A small servo motor turns at up to 11,700 rpm in both directions and stalls at 1.9 mN m; this pinion passes that on to a moulded nylon wheel with a 5:1 reduction. Taking the motor's front face as zero, the 1.5 mm shaft ends at 3.9 mm with a knurl 1.6 mm across from 1.5 mm up, the motor's boss ends at 1.3 mm, and a fixed cavity 4.6 mm across closes at 4.3 mm. The wheel has 50 teeth of module 0.3, 20° pressure angle and -0.4 profile shift, stands 9 mm away, and fills 1.7 to 2.9 mm, but can float up by 0.3 mm. We need 200,000 a year, running in grease.

A 5:1 step onto 50 teeth means 10 teeth, and at 9 mm centres the pinion takes a +0.4 profile shift to match the wheel's -0.4. The shift also thickens the small teeth at their roots. The tips come to 3.84 mm, inside the 4.6 mm cavity.

Force isn't the problem: 1.9 mN m at 1.5 mm radius is 1.3 N. The press fit is. Between the 1.5 mm bore and the tooth roots there is only 0.5 mm of wall, and the knurl bites 0.05 mm a side. Plastic that thin could creep or split under constant hoop tension, so I use free-cutting brass. The blank is turned and drilled from bar, and the teeth are hobbed with the bore as reference, so they run true to the shaft.

At 2.4 mm long it covers the wheel's full face through its float and gives the knurl its grip. A 0.3 mm chamfer at the lower end leads the shaft in.

The model, in CadQuery:

```python
"""Motor pinion; origin on its axis at the lower end, 1.5 mm above the motor's front face."""

from math import acos, cos, pi, radians, sin, tan
import cadquery as cq

LEAD_IN = 0.3


class MESH_1:
    module = 0.3
    pinion = 10
    pressure_angle = 20
    shift = 0.4
    pinion_thinning = 0
    pinion_addendum = 1
    wheel_addendum = 0.95
    clearance = 0.3


PINION_H = 2.4
MOTOR_SHAFT_D = 1.5


def pinion_tip(mesh):
    return mesh.module * (mesh.pinion / 2 + mesh.pinion_addendum + mesh.shift)


def pinion_root(mesh):
    return mesh.module * (mesh.pinion / 2 - mesh.wheel_addendum - mesh.clearance + mesh.shift)


def polar(radius, angle):
    return radius * cos(angle), radius * sin(angle)


def involute_gear(mesh, teeth, shift, thinning, root, tip):
    """Outline of a spur gear with a tooth on +X; each root is one full round, tangent to both flanks."""
    alpha = radians(mesh.pressure_angle)
    base = mesh.module * teeth / 2 * cos(alpha)

    def roll(radius):
        return acos(min(base / radius, 1))

    def half_tooth(radius):
        return (pi / 2 + 2 * shift * tan(alpha) - thinning) / teeth + tan(alpha) - alpha - tan(roll(radius)) + roll(radius)

    def round_bottom(radius):
        """The root radius of a round that touches the flanks at that radius."""
        half_gap = pi / teeth - half_tooth(radius)
        return radius * (cos(half_gap) - sin(half_gap) * tan(pi / 4 - (roll(radius) + half_gap) / 2))

    start = min((root + (tip - root) * n / 1000 for n in range(1000)), key=lambda radius: abs(round_bottom(radius) - root))
    radii = [start + (tip - start) * part for part in (0, 0.1, 0.3, 0.6, 1)]
    foot, pitch = half_tooth(start), 2 * pi / teeth
    gear = cq.Workplane("XY").moveTo(*polar(start, -foot))
    for middle in (n * pitch for n in range(teeth)):
        rising = [polar(r, middle - half_tooth(r)) for r in radii]
        falling = [polar(r, middle + half_tooth(r)) for r in reversed(radii)]
        gear = (
            gear.spline(rising[1:], includeCurrent=True)
            .threePointArc(polar(tip, middle), falling[0])
            .spline(falling[1:], includeCurrent=True)
            .threePointArc(polar(root, middle + pitch / 2), polar(start, middle + pitch - foot))
        )
    return gear.close()


def pinion(mesh):
    return involute_gear(mesh, mesh.pinion, mesh.shift, mesh.pinion_thinning, pinion_root(mesh), pinion_tip(mesh))


result = (
    pinion(MESH_1)
    .extrude(PINION_H)
    .faces("<Z")
    .workplane(origin=(0, 0, 0))
    .cskHole(MOTOR_SHAFT_D, MOTOR_SHAFT_D + 2 * LEAD_IN, 90)
)
```
